The pod of a survey drone (150 a year, dry inside) needs an inner deck for two stacked 2.35 kg battery packs, 90 mm wide and lying from y 231 to 436, with y measured aft from the nose on the centreline; flight and landing load them at 3 g. Three cross frames 4 mm thick, with front faces at y 222, 456 and 704, receive it in slots 112.4 wide and 3.3 high, landing-gear blocks 26 long carry it at y 339 and 684, and a bearer 4 thick, with its front face at y 606, carries it behind the camera. It must also take a pack gate's two tongues (14 by 4, at x ±41, y 228.2), 20 mm pack straps at y 270 and 364, a camera unit that needs 80 by 132 clear about y 535 and hangs on four M3 screws 93 by 116 apart, and a circuit board's four M3 spacers 90 by 80 apart about y 655.

The slots in the frames leave room for a plate 112 mm wide and 3 mm thick. Birch plywood is light and stiff at that thickness, and a laser cuts every opening in one pass.

Between the first two frames the plate widens to 117 mm. The shoulders stop both frames in their places, so the glue-up needs no spacing jig.

The packs weigh 138 N at 3 g over 205 mm, or 0.67 N/mm. The longest free span under them, from the front block to the middle frame, is 104 mm: 0.67 × 104² / 8 = 910 N mm. Even on the narrowest section, the 51 mm left beside a lightening window and two strap slots, that is 12 MPa, which plywood bears easily.

The strap slots, 3 by 22 mm, lie just outside the packs so that the straps pull straight down. The camera's holes are 4.3 mm, for the barrels of tee nuts. The board's are 3.4 mm, for screws from below.

The model, in FreeCAD:

```python
"""Floor. The nose and main frames stop against the shoulders of its battery bay."""

import FreeCAD as App
import Part
from FreeCAD import Vector

PLY, FRAME_PLY, SLOT_PLAY = 3, 4, 0.2
M3_CLEAR = 3.4
TEE_HOLE = 4.3
NOSE_FRAME_Y = 222
MAIN_FRAME_Y = 456
REAR_FRAME_Y = 704
FLOOR_HALF = 56
FLOOR_SHOULDER = 2.5
FLOOR_WINDOWS = ((60, 50, 12, (0, 285), (0, 410)), (60, 40, 12, (0, 637)))
PACK = (90, 205, 65)
GATE_TONGUE = (14, 10)
GATE_TONGUE_X = 41
STRAP_YS = (270, 364)
STRAP_WIDE = 20
CAMERA_Y = 535
CAMERA_BAY = (80, 132, 6)
BELLY_SCREWS = (93, 116)
BOARD_Y = 655
BOARD_HOLES = (90, 80)
GATE_Y = NOSE_FRAME_Y + FRAME_PLY + SLOT_PLAY


def corners(wide, long, x=0, y=0):
    return [(x + i * wide / 2, y + j * long / 2) for j in (-1, 1) for i in (-1, 1)]


def both_sides(x, y):
    return [(x, y), (-x, y)]


def holes(d, places):
    """Round holes through the ply."""
    return [Part.makeCylinder(d / 2, PLY, Vector(x, y, 0)) for x, y in places]


def rectangles(wide, long, *places):
    return [Part.makeBox(wide, long, PLY, Vector(x - wide / 2, y - long / 2, 0)) for x, y in places]


def cutout(wide, long, radius, *places):
    """Rectangles with rounded corners."""
    return [
        box.makeFillet(radius, [e for e in box.Edges if e.BoundBox.ZLength > PLY / 2])
        for box in rectangles(wide, long, *places)
    ]


def windows(rows):
    return [window for row in rows for window in cutout(*row)]


def slots(wide, long, *places):
    """Room for tabs of these sizes."""
    return rectangles(wide + SLOT_PLAY, long + SLOT_PLAY, *places)


ends, bay = (NOSE_FRAME_Y - 3, REAR_FRAME_Y + FRAME_PLY + 3), (NOSE_FRAME_Y + FRAME_PLY, MAIN_FRAME_Y)

floor = cutout(2 * FLOOR_HALF, ends[1] - ends[0], 2, (0, sum(ends) / 2))[0]
shoulders = rectangles(2 * (FLOOR_HALF + FLOOR_SHOULDER), bay[1] - bay[0], (0, sum(bay) / 2))[0]
floor = floor.fuse(shoulders).removeSplitter()

openings = slots(GATE_TONGUE[0] + SLOT_PLAY, FRAME_PLY + SLOT_PLAY, *both_sides(GATE_TONGUE_X, GATE_Y + FRAME_PLY / 2))
for y in STRAP_YS:
    openings += cutout(3, STRAP_WIDE + 2, 1, *both_sides(PACK[0] / 2 + 1.4, y))
openings += windows(FLOOR_WINDOWS)
openings += cutout(*CAMERA_BAY, (0, CAMERA_Y))
openings += holes(TEE_HOLE, corners(*BELLY_SCREWS, y=CAMERA_Y))
openings += holes(M3_CLEAR, corners(*BOARD_HOLES, y=BOARD_Y))

result = floor.cut(openings)
Part.show(result)
```
